The upper arm of a microplate robot is an aluminium channel, open on top, 64 mm wide and 28 mm high with a 5 mm floor and 6 mm side walls; this part closes it and must make it stiff against twist, because a hand that lifts the forearm with 50 N, 217 mm to the side, twists it with 10.9 Nm. From the elbow axis, with y towards the tower, a slip-ring fork lies on the channel up to y = 45 and the outer cover's rear wall stands at y = 284; two 10 mm pillars with M3 threads end flush with the channel's top at (0, 76) and (0, 170) and also carry cable clips, and three 9 mm posts of the outer cover pass down at (±20, 225) and (0, 100). It sits under that cover at 4 to 40 °C, comes off for work on the belt inside, and 200 are made a year.

An open channel twists easily, and a closed box does not. The channel alone has a torsion constant of about 6,000 mm⁴. With a 2 mm lid it becomes 4 × 1537²/(58/5 + 58/2 + 53/6), about 190,000 mm⁴, some thirty times as much.

That holds only if the lid cannot slide on the walls. The twist gives a shear flow of 10,900/(2 × 1537) = 3.5 N/mm along each edge. Six M3 screws a side at 45 mm pitch, on the middle of the 6 mm walls, take 3.5 × 45 = 160 N each. Two more go into the pillars and hold the cable clips as well.

The part is flat, so it is laser-cut from 6061 sheet and tumbled. It is 66 mm wide and runs from y = 47 to 283, which leaves 2 mm to the fork and 1 mm to the cover's wall. Three 10.5 mm holes let the cover's posts through with 0.75 mm all round.

CAD program (build123d, mm):

```python
"""Arm lid."""

from collections import namedtuple
from math import cos, degrees, radians, sin
from build123d import *

BASE_TURN = -40
SEAT_Z = 17.5
GEAR_Z = 20
MODULE, GEAR_TEETH, PINION_TEETH = 1.5, 168, 18
LASH = degrees(0.1 / (PINION_TEETH / 2))
DECK_Z = 30.5
PLINTH = 44
NEST_FLOOR = 50
GROOVE_TURN = 124
SPINE_BACK = 150
SPINE_TOP = 772
SPINE_X = 40
BAY_BACK = 126
STRIP_X = 41.5
BAND_Z = 776
STRIP_L = BAND_Z - PLINTH - 0.5
STRIP_Z = PLINTH + STRIP_L / 2
LIGHT_Z = BAND_Z + 1
RAIL_Y = 101.5
RAIL_Z = 77
BLOCK_Y = 77.5
RAISED = 342.5
BLOCK_Z = RAIL_Z + RAISED
BELT_Y = 106
DRIVE_Z = 65
IDLER_Z = 752
CLAMP_Y = BLOCK_Y + 2
STOP_Y = 88
STOP_Z = RAIL_Z - 8
CHAIN_X = -24.5
CHAIN_R = 18
CHAIN_H = 10
CHAIN_PITCH = 16
CHAIN_Y, CHAIN_Z = BAY_BACK - 2 * CHAIN_R - CHAIN_H, BLOCK_Z - CHAIN_PITCH
LINK, ELBOW_TURN, WRIST_TURN, ARM_Z, FORE_Z = 217, 25, -46, 458, 400
ROOT = 286
ARM_H = 28
ARM_FLOOR = 5
ARM_LID = 2
FORE_H = 27
FORE_FLOOR = 3
LEDGE = 10
PILLAR = 15
ELBOW_CENTRES = 266.4
WRIST_CENTRES = 160.1
WRIST_MOTOR_Y = WRIST_CENTRES - LINK
FORK_HOLES = (34, 41)
GRIP_DROP, GRIP_SEAM, CHASSIS_Z, CHASSIS_TOP, PLATE_Z, PLATE_TOP = 61, 32, 16, 19, 44, 48
KNOBS = [(-31, -42), (31, -42)]
KNOB_H = 2.6
LOBE_TOP = 50
PIVOT_Y = 31
PIVOT_Z = PLATE_Z + 1.5
KNOB_RISE = (0.3, 0)
RACK_Y = -63
RACK_Z = 3
RACK_H = 5
RACK_END = 52.5
SLIDE_Y = 14.5
SLIDE_X = -4.5
FINGER_T = 5
SPRING_X = (-36.5, 23.5)
SPRING_Y = 29.5
POST_T = 6
ROD_L = 2 * (POST_T - SPRING_X[0])
UP, DOWN, AHEAD, BEHIND, LEFT, RIGHT = Rot(0, 0, 0), Rot(180, 0, 0), Rot(90, 0, 0), Rot(-90, 0, 0), Rot(0, -90, 0), Rot(0, 90, 0)
BASE, TOWER, LIFT = Rot(Z=BASE_TURN), Pos(0, 0, 0), Pos(0, 0, BLOCK_Z)
ARM, FORE = Pos(0, -LINK, ARM_Z), Pos(0, -LINK, FORE_Z) * Rot(Z=ELBOW_TURN)
NOSE = FORE * Pos(0, -LINK)
WRIST = NOSE * Rot(Z=WRIST_TURN)
GRIP = WRIST * Pos(Z=-GRIP_DROP)
JAWS = [GRIP * Pos(0, RACK_Y) * Rot(Z=turn) for turn in (0, 180)]
MESH = BASE_TURN + 73 * 360 / GEAR_TEETH
BASE_DRIVE = Rot(Z=MESH) * Pos(MODULE * (GEAR_TEETH + PINION_TEETH) / 2, 0, PLINTH) * Rot(Z=-MESH) * DOWN
BASE_ROTOR = BASE_DRIVE * Rot(Z=-MESH - 180 / PINION_TEETH - LASH / 2)
LIFT_DRIVE = Pos(SPINE_X, BELT_Y, DRIVE_Z) * LEFT
ELBOW_DRIVE = ARM * Pos(0, ELBOW_CENTRES)
GRIP_DRIVE = JAWS[0] * Pos(Z=CHASSIS_TOP) * DOWN
CONTROLLER = Plane((-SPINE_X - 6, 120, 320), x_dir=(0, -1, 0), z_dir=(-1, 0, 0)).location
CHAIN_FIXED = Pos(CHAIN_X, BAY_BACK, CHAIN_Z) * AHEAD


def polar(r, angle):
    return r * cos(radians(angle)), r * sin(radians(angle))


def grid(way, xs, ys, zs):
    return [Pos(x, y, z) * way for x in xs for y in ys for z in zs]


def circle(way, d, count, z, start=0, y=0):
    return [Pos(0, y) * Pos(*polar(d / 2, start + 360 * k / count), z) * way for k in range(count)]


CLIPS = [*grid(LEFT * Rot(Z=90), [-SPINE_X], [92], (90, 160)), Pos(-SPINE_X, 120, 180) * LEFT * Rot(Z=90), *grid(RIGHT * Rot(Z=90), [SPINE_X], [120], (270, 390))]
LIGHT_CLIPS = grid(LEFT * Rot(Z=90), [-SPINE_X], [95], (480, 600, 720))
SIDE_CLIP, LID_CLIPS = Pos(32, 247.5, 12) * RIGHT * Rot(Z=90), grid(UP, [0], (170, 76), [ARM_H + ARM_LID])
Screw = namedtuple("Screw", "kind d length frame places")
CAP, BUTTON, SUNK, GRUB = "ISO4762", "ISO7380", "ISO10642", "ISO4026"
CLEAR = {2: 2.4, 2.5: 2.9, 3: 3.4, 4: 4.5, 5: 5.5}
HEAD = {2: 3.8, 2.5: 4.5, 3: 5.5, 4: 7, 5: 8.5, 6: 10}
FLANGE = grid(DOWN, (-16.5, 16.5), (-16.5, 16.5), [-5])
CONTROLLER_HOLES = grid(UP, (-22, 22), (-65, 65), [1.6])
SCREWS = {
    "Bearing screw": Screw(CAP, 5, 20, BASE, circle(UP, 105, 8, SEAT_Z + 9.6, 22.5)),
    "Gear screw": Screw(CAP, 4, 12, BASE, circle(UP, 231, 6, GEAR_Z + 3.6, 15)),
    "Post screw": Screw(CAP, 4, 12, BASE, [Pos(Z=5) * DOWN]),
    "Nest screw": Screw(SUNK, 4, 20, BASE, [Pos(Z=NEST_FLOOR)]),
    "Deck screw": Screw(CAP, 5, 20, TOWER, circle(UP, 65, 8, PLINTH - 5.5, GROOVE_TURN + 22.5)),
    "Spine screw": Screw(CAP, 5, 20, TOWER, grid(DOWN, (-34, 0, 34), [145], [DECK_Z + 5.5]) + [Pos(0, 107.5, DECK_Z + 5.5) * DOWN]),
    "Stop screw": Screw(CAP, 4, 16, TOWER, [Pos(3, STOP_Y, DECK_Z + 5.5) * DOWN]),
    "Bumper screw": Screw(CAP, 6, 16, TOWER, [Pos(-9, STOP_Y, STOP_Z) * LEFT]),
    "Rail screw": Screw(CAP, 3, 14, TOWER, grid(AHEAD, [0], [RAIL_Y - 8], range(RAIL_Z + 17, SPINE_TOP, 60))),
    "Base servo screw": Screw(CAP, 3, 12, TOWER, [BASE_DRIVE * p for p in FLANGE]),
    "Lift servo screw": Screw(CAP, 3, 10, TOWER, [LIFT_DRIVE * p for p in FLANGE]),
    "Idler screw": Screw(CAP, 5, 12, TOWER, [Pos(SPINE_X + 1, BELT_Y, IDLER_Z) * RIGHT]),
    "Controller screw": Screw(CAP, 3, 12, TOWER, [CONTROLLER * p for p in CONTROLLER_HOLES]),
    "Tower clip screw": Screw(BUTTON, 3, 6, TOWER, [p * Pos(Z=1.5) for p in CLIPS + LIGHT_CLIPS]),
    "Head screw": Screw(BUTTON, 4, 12, TOWER, grid(UP, (-34, 0, 34), [145], [BAND_Z]) + [Pos(0, 107.5, BAND_Z)]),
    "Strip screw": Screw(BUTTON, 2.5, 6, TOWER, [Pos(Z=STRIP_Z) * Rot(Y=a) * p for a in (0, 180) for p in grid(RIGHT, [STRIP_X], [82.7], range(-310, 300, 200))]),
    "Chain screw": Screw(SUNK, 3, 8, TOWER, [CHAIN_FIXED * p for p in grid(UP, [0], (9.5, 18.5), [2.5])]),
    "Light screw": Screw(CAP, 3, 6, TOWER, grid(UP, (-55, 28), [108], [LIGHT_Z + 1.6])),
    "Cover screw": Screw(BUTTON, 4, 12, TOWER, grid(BEHIND, (-14, 14), [SPINE_BACK + 3.8], range(95, SPINE_TOP, 210))),
    "Cap screw": Screw(CAP, 3, 10, TOWER, grid(DOWN, (-50, 45), [132], [SPINE_TOP])),
    "Block screw": Screw(CAP, 4, 8, LIFT, grid(AHEAD, (-13, 13), [BLOCK_Y - 3.5], (15.5, 41.5))),
    "Clamp screw": Screw(CAP, 3, 20, LIFT, grid(AHEAD, [30.5], [CLAMP_Y], (9.5, 18.5))),
    "Carriage chain screw": Screw(CAP, 3, 8, LIFT, grid(AHEAD, [CHAIN_X + 3.5], [CHAIN_Y - 8], (9.5, 18.5))),
    "Arm screw": Screw(CAP, 4, 12, ARM, grid(AHEAD, (-19, 19), [ROOT - 5], (9.5, 19))),
    "Elbow collar screw": Screw(BUTTON, 4, 12, ARM, circle(UP, 48, 4, ARM_FLOOR, 45)),
    "Elbow servo screw": Screw(CAP, 3, 10, ARM, circle(UP, 28, 4, ARM_FLOOR, 45, ELBOW_CENTRES)),
    "Elbow fork screw": Screw(BUTTON, 3, 6, ARM, grid(UP, [0], FORK_HOLES, [ARM_H + 1.5])),
    "Arm lid screw": Screw(BUTTON, 3, 8, ARM, grid(UP, (-29, 29), range(52, ROOT, 45), [ARM_H + ARM_LID]) + [p * Pos(Z=1.5) for p in LID_CLIPS]),
    "Arm clip screw": Screw(BUTTON, 3, 6, ARM, [SIDE_CLIP * Pos(Z=1.5)]),
    "Arm cover screw": Screw(CAP, 3, 14, ARM, grid(DOWN, (-20, 20), [225], [-3]) + [Pos(0, 100, -3) * DOWN]),
    "Elbow shaft screw": Screw(CAP, 4, 20, FORE, circle(DOWN, 38, 4, FORE_H - 15.5, 45)),
    "Wrist collar screw": Screw(SUNK, 3, 8, FORE, circle(UP, 33.5, 4, FORE_FLOOR, 45, -LINK)),
    "Wrist servo screw": Screw(CAP, 3, 8, FORE, grid(DOWN, (-19.5, 19.5), [WRIST_MOTOR_Y], [LEDGE - 4])),
    "Wrist fork screw": Screw(BUTTON, 3, 6, FORE, [Pos(0, FORK_HOLES[1] - LINK, PILLAR + 1.5)]),
    "Forearm lid screw": Screw(SUNK, 3, 16, FORE, [Pos(0, FORK_HOLES[0] - LINK, PILLAR + 10.5)]),
    "Forearm board screw": Screw(BUTTON, 3, 6, FORE, grid(UP, [0], (-88, -160), [PILLAR + 1.6])),
    "Forearm cover screw": Screw(CAP, 3, 20, FORE, grid(DOWN, (-20, 20), [-110], [LEDGE - 5])),
    "Wrist plate screw": Screw(SUNK, 3, 8, GRIP, circle(UP, 28, 4, PLATE_TOP, 45)),
    "Pivot screw": Screw(BUTTON, 4, 12, GRIP, [Pos(0, PIVOT_Y, PIVOT_Z + 2.5)]),
    "Pivot post screw": Screw(BUTTON, 4, 8, GRIP, [Pos(0, PIVOT_Y, CHASSIS_Z) * DOWN]),
    "Knob screw": Screw(SUNK, 2.5, 8, GRIP, [Pos(*p, LOBE_TOP + KNOB_H + rise) for p, rise in zip(KNOBS, KNOB_RISE)]),
    "Actuator screw": Screw(CAP, 2, 5, GRIP, [Pos(x, y + dy, CHASSIS_TOP + 2.5) for x, y in KNOBS for dy in (-10.5, 10.5)]),
    "Grip motor screw": Screw(CAP, 2, 5, GRIP, grid(UP, [0], (RACK_Y - 9, RACK_Y + 9), [CHASSIS_TOP + 2])),
    "Camera screw": Screw(CAP, 2, 5, GRIP, grid(UP, (-16, 16), [-83], [CHASSIS_TOP + 2])),
    "Gripper board screw": Screw(CAP, 3, 8, GRIP, [Pos(0, 19, CHASSIS_TOP + 4.6)]),
    "Gripper lid screw": Screw(CAP, 2.5, 16, GRIP, grid(UP, (-17, 17), [-43], [GRIP_SEAM])),
    "Rod post screw": Screw(CAP, 2.5, 10, GRIP, grid(DOWN, ((POST_T - ROD_L) / 2, (ROD_L - POST_T) / 2), [RACK_Y + SPRING_Y - 8], [CHASSIS_Z - 7.5])),
    "Slide screw": Screw(CAP, 2, 5, GRIP, grid(DOWN, range(-30, 31, 15), (RACK_Y - SLIDE_Y, RACK_Y + SLIDE_Y), [CHASSIS_Z - 2.3])),
    "Rack screw": Screw(CAP, 2, 5, JAWS[0], [Rot(Z=a) * p for a in (0, 180) for p in grid(DOWN, (SLIDE_X - 6.5, SLIDE_X + 6.5), (-SLIDE_Y - 6, -SLIDE_Y + 6), [RACK_Z + 2.2])]),
    "Finger screw": Screw(CAP, 2.5, 10, JAWS[0], [Rot(Z=a) * p for a in (0, 180) for p in grid(RIGHT, [RACK_END + FINGER_T], (-7, 7), [RACK_Z + RACK_H / 2])]),
    "Shell screw": Screw(CAP, 3, 10, GRIP, grid(DOWN, (-31, 31), [-19], [CHASSIS_Z - 2.5]) + [Pos(10, 28, CHASSIS_Z - 2.5) * DOWN]),
    "Base pinion screw": Screw(GRUB, 4, 5, BASE_ROTOR, [Pos(8.5, 0, 9.5) * RIGHT]),
    "Lift pulley screw": Screw(GRUB, 4, 5, LIFT_DRIVE, [Pos(8.5, 0, 9) * RIGHT]),
    "Elbow pinion screw": Screw(GRUB, 3, 4, ELBOW_DRIVE, [Pos(6, 0, 6.4) * RIGHT]),
    "Grip pinion screw": Screw(GRUB, 2, 3, GRIP_DRIVE, [Pos(4, 0, 8) * RIGHT]),
}
CUT = Mode.SUBTRACT
ON, UNDER = (Align.CENTER, Align.CENTER, Align.MIN), (Align.CENTER, Align.CENTER, Align.MAX)


def prism(points, z0, z1, mode=Mode.ADD, plane=Plane.XY):
    """An extruded polygon; a third number rounds that corner."""
    with BuildSketch(plane.offset(z0), mode=Mode.PRIVATE) as section:
        outline(points)
    extrude(section.sketch, z1 - z0, dir=plane.z_dir, mode=mode)


def outline(points):
    shape = Polygon(*[p[:2] for p in points], align=None)
    for x, y, r in (p for p in points if len(p) > 2 and p[2]):
        shape = fillet(shape.vertices().sort_by_distance((x, y))[0], r)


def block(x0, x1, y0, y1, z0, z1, mode=Mode.ADD, r=0, plane=Plane.XY):
    prism([(x0, y0, r), (x1, y0, r), (x1, y1, r), (x0, y1, r)], z0, z1, mode, plane)


def disc(d, z0, z1, mode=Mode.ADD, at=((0, 0),)):
    with Locations(*at), Locations((0, 0, z0)):
        Cylinder(d / 2, z1 - z0, align=ON, mode=mode)


def seats(name, frame=None):
    """Where these screws stand, seen from another frame than their own if one is given."""
    screw = SCREWS[name]
    return [frame.inverse() * screw.frame * p for p in screw.places] if frame else screw.places


def clear(*names, sink=0, frame=None):
    """Clearance holes, counterbored over the length sink."""
    for name in names:
        kind, d, length, *_ = SCREWS[name]
        disc(CLEAR[d], -length - 1, 0, CUT, seats(name, frame))
        if kind == SUNK:
            with Locations(*seats(name, frame)):
                Cone(d / 2, 1.12 * d, 0.62 * d, align=UNDER, mode=CUT)
        elif sink:
            disc(HEAD[d] + (1 if d > 2.5 else 0.4), 0, sink, CUT, seats(name, frame))


with BuildPart() as lid:
    block(-33, 33, FORK_HOLES[1] + 6, ROOT - 3, ARM_H, ARM_H + ARM_LID, r=2)
    disc(10.5, 0, 40, CUT, [p * DOWN for p in seats("Arm cover screw")])
    clear("Arm lid screw")

result = lid.part
```
